The face of a toy robot, 100,000 a year, carries its moving eyes and a key on its head. From a datum at eye height, mid-width, on the seam with the rear shell (y rearward), the eyes are balls of 16.5 and 14.2 mm radius at x = -15.8 and 19.8, y = -12.5, on upright 4.8 mm spindles, and the key turns on the z axis with an 8.4 mm neck in the roof, a 13 mm flange up to z = 25.1 and a 9.5 mm crank journal near z = -18; a click spring, 34 × 3.8 mm, lies along y at x = 6.7, z = 17.5. A bearing carrier screws on from behind at (13.5, 17.2) and (9.8, -15), seating at y = -1.5, goggles sit on the face round both eyes, 30 mm ears enter the sides at z = -1.5, and a 24 × 19.6 mm neck passes a 2 mm torso roof whose top is at z = -29.7; 70 N may push an eye back or pull the key.

All the eye parts should drop in from behind, so the shell is an ABS injection moulding that draws along y, with 2.0 mm walls.

Shelves above and below the eyes end on the spindle axis in open half bearings of 5.2 mm. The eyes are simply laid in, and the carrier closes the bearings. A longer tongue on the lower shelf reaches the key's axis and steadies the crank.

A push on an eye goes into the carrier. Two screws hold it, and ribs in the rear shell back it behind the larger eye. The screws' bosses are 5.2 mm across with deep 2.05 mm pilot holes.

The roof rises round the key. Its 8.8 mm hole is split at the seam and traps the 13 mm flange, with 2.1 mm of overlap against a pull.

The goggles get two screw sockets between the eyes and six 2.4 mm holes for studs staked inside the face. The neck ends in a 29 mm wide flange that the torso traps.

CAD program (CadQuery, mm):

```python
"""Head front."""

import math
import cadquery as cq

BOTH = (1, -1)
SHOULDER_Z = 100
EYE_Z = 150
WALL, LIMB_WALL, RIB = 2.0, 1.8, 1.2
RIB_DRAFT = 0.6
PLAY = 0.2
SLIP = 0.15
LIP_W, LIP_H = 0.9, 1.1
PILOT_D = 2.05
CLEAR_D = 2.9
BOSS_D = 5.2
HEAD_SCREWS = [(s * x, z) for x, z in ((32, 14), (29.5, -21)) for s in BOTH]
HALF_DEPTH, CROWN_R = 25, 150
HEAD_HALF, HEAD_TOP, HEAD_BOTTOM = 41.8, 24.2, -29.6
HEAD_CROWN_Z, HEAD_EDGE_R, HEAD_DRAFT = -15, 4.2, 2
RIVET_D, RIVET_H = 4.6, 1.4
HEAD_RIVETS = [(s * x, z) for x, z in ((34.5, 16), (31, -22.2)) for s in BOTH]
ROOF_BUMP_AT, ROOF_BUMP_LEAN = (29.7, 22.2), 7
MOUND = [(22.2, -24, 24, 16.6), (24.4, -17.5, 17.5, 14.2), (26.2, -11.5, 11.5, 10.4), (27.3, -6.5, 6.5, 6.5)]  # z, x0, x1, depth
SMILE_AT, SMILE_R, SMILE_TURN = (2.4, -12.8), 11, 150
NECK_TOP = EYE_Z + HEAD_BOTTOM - SHOULDER_Z - 0.1
SPIGOT_HALF, SPIGOT_DEPTH, SPIGOT_FLANGE = 12, 9.8, (14.5, 11.1, 1.8)  # head and pelvis are trapped in the torso
RIGHT_EYE, LEFT_EYE = (-15.8, 16.5, 15.2, 20.2), (19.8, 14.2, 12.6, 17.4)
EYES = (RIGHT_EYE, LEFT_EYE)
EYE_Y = -12.5
GOGGLE_SCREWS, GOGGLE_POST_Y, GOGGLE_FLOOR = [(3.3, s * 8.6) for s in BOTH], -16, 1.8
STAKE_D = 2.2
STAKE_EDGE = 1.5
STAKE_TURN = 64
GOGGLE_STAKES = [(x + math.copysign(ring - STAKE_EDGE, x) * math.cos(a), (ring - STAKE_EDGE) * math.sin(a))
                 for x, _, _, ring in EYES for a in map(math.radians, (-STAKE_TURN, 0, STAKE_TURN))]
SPINDLE_D = 4.8
JOURNAL_D = 9.4
SHELF_Z, SHELF_T, PIVOT_SHELF_T = -17.1, 1.6, 2.2
CARRIER_SCREWS, CARRIER_POST_Y = [(13.5, 17.2), (9.8, -15)], -1.5
EAR_Z = -1.5
EAR_R = 15.1
EAR_HOLE_D = 30.5
EAR_FOOT = cq.Plane((35.7, 0, 0), (0, 1, 0), (1, 0, -0.09))  # leans with the cheek
EAR_TAB = (8, 2.2, 1.5)  # wide, long, thick
KEY_NECK_D = 8.4
PAWL_L = 34
PAWL_W = 3.8
PAWL_END_T = 1.2
PAWL_GRIP = 2
KEY_PAWL_AT = (6.7, 17.5)
PAWL_FLOOR = [(6.5, 2.85), (12, 2), (PAWL_L / 2 - PAWL_GRIP, PAWL_END_T), (PAWL_L / 2 + PLAY, PAWL_END_T)]  # of its channel: from the seam, from the leaf's face
PAWL_MOUTH = (3.3, PAWL_W / 2 + 0.3)  # depth and half width
PAWL_HOOD_Y = -6  # from here down the front channel is a closed socket
ROUND = [(0, 0), (0.006, 0.63), (0.25, 1.29), (0.75, 1.29), (0.994, 0.63), (1, 0)]


def block(x0, x1, z0, z1, y0, y1, r=0.0, taper=RIB_DRAFT):
    """A rib or pocket that has these sizes at y0, and narrows toward y1 (widens, with a negative taper)."""
    if taper < 0:
        grow = -abs(y1 - y0) * math.tan(math.radians(taper))
        (x0, x1), (z0, z1) = sorted((x0, x1)), sorted((z0, z1))
        x0, x1, z0, z1, y0, y1, r, taper = x0 - grow, x1 + grow, z0 - grow, z1 + grow, y1, y0, r and r + grow, -taper
    sketch = cq.Sketch().rect(abs(x1 - x0), abs(z1 - z0))
    if r:
        sketch = sketch.vertices().fillet(r).reset()
    plane = cq.Plane(((x0 + x1) / 2, y0, (z0 + z1) / 2), (1, 0, 0), (0, y1 - y0, 0))
    return cq.Workplane(plane).placeSketch(sketch).extrude(abs(y1 - y0), taper=taper)


def peg(start, way, d, length, taper=0.0):
    """A round post or hole that is d across at its start."""
    start, way = cq.Vector(*start), cq.Vector(*way)
    if not taper:
        return cq.Solid.makeCylinder(d / 2, length, start, way)
    return cq.Solid.makeCone(d / 2, d / 2 - length * math.tan(math.radians(taper)), length, start, way)


def rods(places, d, y0, y1, taper=RIB_DRAFT):
    """Round posts or holes along y at places (x, z), d across at y0."""
    return cq.Workplane("XY").newObject([peg((x, y0, z), (0, y1 - y0, 0), d, abs(y1 - y0), taper) for x, z in places])


def face_y(x, z, crown_z, inset=0.0):
    """How far the crown of head or torso stands from the seam at x, z."""
    return HALF_DEPTH - CROWN_R + math.sqrt((CROWN_R - inset) ** 2 - x * x - (z - crown_z) ** 2)


def face_plane(x, z, crown_z, lift=0.0):
    """The plane that touches the front crown at x, z."""
    point = cq.Vector(x, -face_y(x, z, crown_z), z)
    normal = (point - cq.Vector(0, CROWN_R - HALF_DEPTH, crown_z)).normalized()
    return cq.Plane(point + normal * lift, cq.Vector(0, 0, 1).cross(normal), normal)


def even(rows, count):
    """Rows at even steps, on curves that pass through the given ones and never overshoot them."""
    steps = [math.hypot(b[0] - a[0], max(abs(v - u) for u, v in zip(a[1:], b[1:]))) for a, b in zip(rows, rows[1:])]
    rates = [[(v - u) / h for u, v in zip(a, b)] for a, b, h in zip(rows, rows[1:], steps)]
    slopes = [rates[0], *([2 * p * q / (p + q) if p * q > 0 else 0 for p, q in zip(a, b)] for a, b in zip(rates, rates[1:])), rates[-1]]
    starts, out = [sum(steps[:i]) for i in range(len(steps) + 1)], []
    for i in range(count):
        s = starts[-1] * i / (count - 1)
        k = max(j for j in range(len(steps)) if starts[j] <= s)
        t, h = (s - starts[k]) / steps[k], steps[k]
        out.append([(1 + 2 * t) * (1 - t) ** 2 * a + t * (1 - t) ** 2 * h * p + t * t * (3 - 2 * t) * b + t * t * (t - 1) * h * q
                    for a, b, p, q in zip(rows[k], rows[k + 1], slopes[k], slopes[k + 1])])
    return out


def stack(rows, outline, count):
    """Half of a smooth body, lofted upward through rows of z, x0, x1 and depth."""
    deepest = cq.Edge.makeBezier([cq.Vector(u, v, 0) for u, v in outline]).positionAt(0.5).y
    past, sections = 0.3, []
    for z, x0, x1, depth in even(rows, count):
        points = [cq.Vector(x0 + u * (x1 - x0), past - v / deepest * (depth + past), z) for u, v in outline]
        sections.append(cq.Wire.assembleEdges([cq.Edge.makeBezier(points), cq.Edge.makeLine(points[-1], points[0])]))
    front = cq.Workplane("XY", origin=(0, -100, 0)).box(400, 200, 400)
    return cq.Workplane(obj=cq.Solid.makeLoft(sections)).intersect(front)


def pilots(places, top, floor):
    """Pilot holes for tapping screws, cored down to floor(x, z)."""
    return cq.Workplane("XY").newObject(
        [peg((x, top, z), (0, floor(x, z) - top, 0), PILOT_D, abs(floor(x, z) - top), 0.5) for x, z in places])


def pawl_block(mouth, half=PAWL_W / 2 + SLIP + RIB):
    """The walls of a pawl's channel, to be taken out of a shell's room."""
    return (
        block(0.6, PAWL_MOUTH[0] + 0.9, -half, half, -mouth, -27, taper=-RIB_DRAFT)
        .union(block(-SLIP - RIB, 2.4, -PAWL_W / 2 - RIB, PAWL_W / 2 + RIB, PAWL_HOOD_Y, -27, 1, -RIB_DRAFT))
    )


def pawl_pocket(mouth):
    """The front channel holds the leaf upright while the shells are open. The floor clears the bent leaf."""
    end, lean = PAWL_FLOOR[-1][0], math.tan(math.radians(0.5))
    rows = [(mouth, *PAWL_MOUTH), *((y, deep, PAWL_W / 2 + SLIP + (end - y) * lean) for y, deep in PAWL_FLOOR)]
    sections = []
    for y, deep, half in rows:
        near = -0.1 - (end - y) * lean
        sections.append(cq.Workplane("XZ", origin=((near + deep) / 2, -y, 0)).rect(deep - near, 2 * half).val())
    return cq.Workplane(obj=cq.Solid.makeLoft(sections, True))


KEY_PAWL = (KEY_PAWL_AT[0], 0, KEY_PAWL_AT[1])
KEY_MOUTH_Y = SLIP - CARRIER_POST_Y


def spigot(z0, z1, inset=0.0):
    return block(inset - SPIGOT_HALF, SPIGOT_HALF - inset, z0, z1, 0, inset - SPIGOT_DEPTH)


HEAD_FLANGE_Z = SHOULDER_Z + NECK_TOP - WALL - EYE_Z - 0.1


def head_outline(inset):
    brow, cheek, chin = (40.7, 20.6), (38.8, -19), (32.4, HEAD_BOTTOM)
    wire = (
        cq.Workplane("XZ")
        .moveTo(-brow[0], brow[1])
        .threePointArc((0, HEAD_TOP), brow)
        .threePointArc((HEAD_HALF, 6), cheek)
        .lineTo(*chin)
        .lineTo(-chin[0], chin[1])
        .lineTo(-cheek[0], cheek[1])
        .threePointArc((-HEAD_HALF, 6), (-brow[0], brow[1]))
        .close()
        .val()
    )
    for (_, z), r in ((brow, 6.8), (cheek, 22), (chin, 7)):
        wire = wire.fillet2D(r, [v for v in wire.Vertices() if abs(v.Z - z) < 0.001])
    return wire.offset2D(-inset)[0] if inset else wire


def head_body(inset=0.0):
    ball = cq.Workplane("XY", origin=(0, CROWN_R - HALF_DEPTH, HEAD_CROWN_Z)).sphere(CROWN_R - inset)
    return (
        cq.Workplane("XZ")
        .add(head_outline(inset))
        .toPending()
        .extrude(HALF_DEPTH + 1, taper=HEAD_DRAFT)
        .intersect(ball)
        .faces("%SPHERE")
        .edges()
        .fillet(HEAD_EDGE_R - inset)
    )


def lip(gap):
    """The tongue on a front shell; it leaves out the middle."""
    return (
        cq.Workplane("XZ")
        .add(head_outline(WALL - LIP_W))
        .add(head_outline(WALL))
        .toPending()
        .extrude(-LIP_H)
        .cut(block(-gap, gap, -50, 50, -1, 3, taper=0))
    )


def mound(inset=0.0):
    """The rise of the roof round the key, or the room under it."""
    return stack([(z - inset, x0 + inset * k, x1 - inset * k, d - inset * k) for (z, x0, x1, d), k in zip(MOUND, (1, 0.4, 0.1, -0.3))], ROUND, 8)


def roof_bump():
    half_turn = math.atan2(3 - 0.9, 3.2)
    r = 3.2 / math.sin(2 * half_turn)
    return (
        cq.Workplane("XZ")
        .moveTo(0, 3)
        .lineTo(0, -1.4)
        .lineTo(5.3, -1.4)
        .lineTo(4.6, 0.7)
        .lineTo(3.2, 0.9)
        .threePointArc((r * math.sin(half_turn), 3 - r + r * math.cos(half_turn)), (0, 3))
        .close()
        .revolve(180, (0, 0, 0), (0, -1, 0))
    )


def head_room():
    """The room inside the shell, less its posts, ribs and shelves."""
    room = head_body(WALL).union(mound(WALL))
    room = room.cut(pawl_block(KEY_MOUTH_Y).translate(KEY_PAWL))
    room = room.cut(rods(HEAD_SCREWS, BOSS_D, 0, -27, -RIB_DRAFT))
    for x, z in HEAD_SCREWS:
        web = z + (0.7 if z > 0 else 2.9)
        room = room.cut(block(x, math.copysign(43, x), web - 0.55, web + 0.55, 0, -27, taper=-0.5))
    room = room.cut(rods(GOGGLE_SCREWS, BOSS_D + PLAY + 2 * RIB, GOGGLE_POST_Y + GOGGLE_FLOOR, -27, -RIB_DRAFT))
    room = room.cut(rods(CARRIER_SCREWS, BOSS_D, CARRIER_POST_Y, -27, -RIB_DRAFT))
    room = room.cut(block(KEY_PAWL_AT[0] + 3, CARRIER_SCREWS[0][0], CARRIER_SCREWS[0][1] - 2, CARRIER_SCREWS[0][1] + 2,
                          CARRIER_POST_Y - 0.5, -27, taper=-RIB_DRAFT))
    for x, ball, _, _ in EYES:
        room = room.cut(block(x - 4.5, x + 4.5, ball + 0.6, ball + 0.6 + PIVOT_SHELF_T, EYE_Y, -27, taper=-RIB_DRAFT))
    room = room.cut(block(RIGHT_EYE[0] - 4.5, LEFT_EYE[0] + 4.5, SHELF_Z - SHELF_T, SHELF_Z, EYE_Y, -27, taper=-RIB_DRAFT))
    return room.cut(block(-6.4, 6.4, SHELF_Z - SHELF_T + 0.15, SHELF_Z - 0.15, 0, EYE_Y - 1, taper=-RIB_DRAFT))


def head_shell():
    """Roof, neck spigot, and the seats of key, pawl and ears."""
    half, depth, thick = SPIGOT_FLANGE
    shell = head_body().union(mound())
    for s in BOTH:
        shell = shell.union(
            roof_bump()
            .rotate((0, 0, 0), (0, 1, 0), s * ROOF_BUMP_LEAN)
            .translate((s * ROOF_BUMP_AT[0], 0, ROOF_BUMP_AT[1]))
        )
    shell = (
        shell.union(spigot(HEAD_FLANGE_Z - 1, HEAD_BOTTOM + 1.5))
        .union(block(-half, half, HEAD_FLANGE_Z - thick, HEAD_FLANGE_Z, 0, -depth))
        .cut(head_room())
        .cut(spigot(HEAD_FLANGE_Z - 4, HEAD_BOTTOM + 3.5, LIMB_WALL))
        .union(lip(25))
        .cut(peg((0, 0, HEAD_TOP), (0, 0, 1), KEY_NECK_D + 2 * PLAY, 5))
        .cut(pawl_pocket(KEY_MOUTH_Y).translate(KEY_PAWL))
    )
    tab = (
        cq.Workplane(EAR_FOOT)
        .workplane(offset=EAR_TAB[2] / 2)
        .box(EAR_TAB[0] + 0.3, 2 * (EAR_R + EAR_TAB[1]) + 1, EAR_TAB[2] + 0.3)
        .translate((0, 0, EAR_Z))
    )
    for s in BOTH:
        shell = shell.cut(peg((s * 36.2, 0, EAR_Z), (s, 0, 0), EAR_HOLE_D, 10))
        shell = shell.cut(tab.rotate((0, 0, 0), (0, 0, 1), 90 - 90 * s))
    return shell


def make_head_front():
    part = head_shell()

    # rivet heads; their feet are buried
    r = (RIVET_D ** 2 / 4 + RIVET_H ** 2) / (2 * RIVET_H)
    for x, z in HEAD_RIVETS:
        foot = face_plane(x, z, HEAD_CROWN_Z, RIVET_H - r)
        part = part.union(cq.Workplane(obj=cq.Solid.makeSphere(r, foot.origin, foot.zDir, 0, 90, 360)))

    smile = (
        cq.Workplane("XZ")
        .moveTo(SMILE_R, 0)
        .circle(0.45)
        .revolve(SMILE_TURN, (0, 0, 0), (0, 1, 0))
        .rotate((0, 0, 0), (0, 0, 1), 200)
    )
    part = part.cut(cq.Workplane(obj=smile.val().moved(cq.Location(face_plane(*SMILE_AT, HEAD_CROWN_Z, -0.35)))))

    for x, ball, opening, _ in EYES:
        part = (
            part.cut(rods([(x, 0)], 2 * (opening + RIB) + 0.3, -27, -17.5, 0))
            .cut(peg((x, EYE_Y, SHELF_Z - 3), (0, 0, 1), SPINDLE_D + 2 * PLAY, 4))
            .cut(peg((x, EYE_Y, ball), (0, 0, 1), SPINDLE_D + 2 * PLAY, PIVOT_SHELF_T + 1.2))
        )
    return (
        part.cut(peg((0, 0, SHELF_Z - 3), (0, 0, 1), JOURNAL_D + 2 * PLAY, 4))
        .cut(rods(GOGGLE_SCREWS, BOSS_D + PLAY, GOGGLE_POST_Y, -27, -RIB_DRAFT))
        .cut(rods(GOGGLE_SCREWS, CLEAR_D, -20, -12, 0))
        .cut(rods(GOGGLE_STAKES, STAKE_D + PLAY, -27, GOGGLE_POST_Y, 0))
        .cut(pilots(HEAD_SCREWS, 0, lambda x, z: 0.5 - face_y(x, z, HEAD_CROWN_Z, WALL)))
        .cut(pilots(CARRIER_SCREWS, CARRIER_POST_Y, lambda x, z: -19))
    )


result = make_head_front()
```
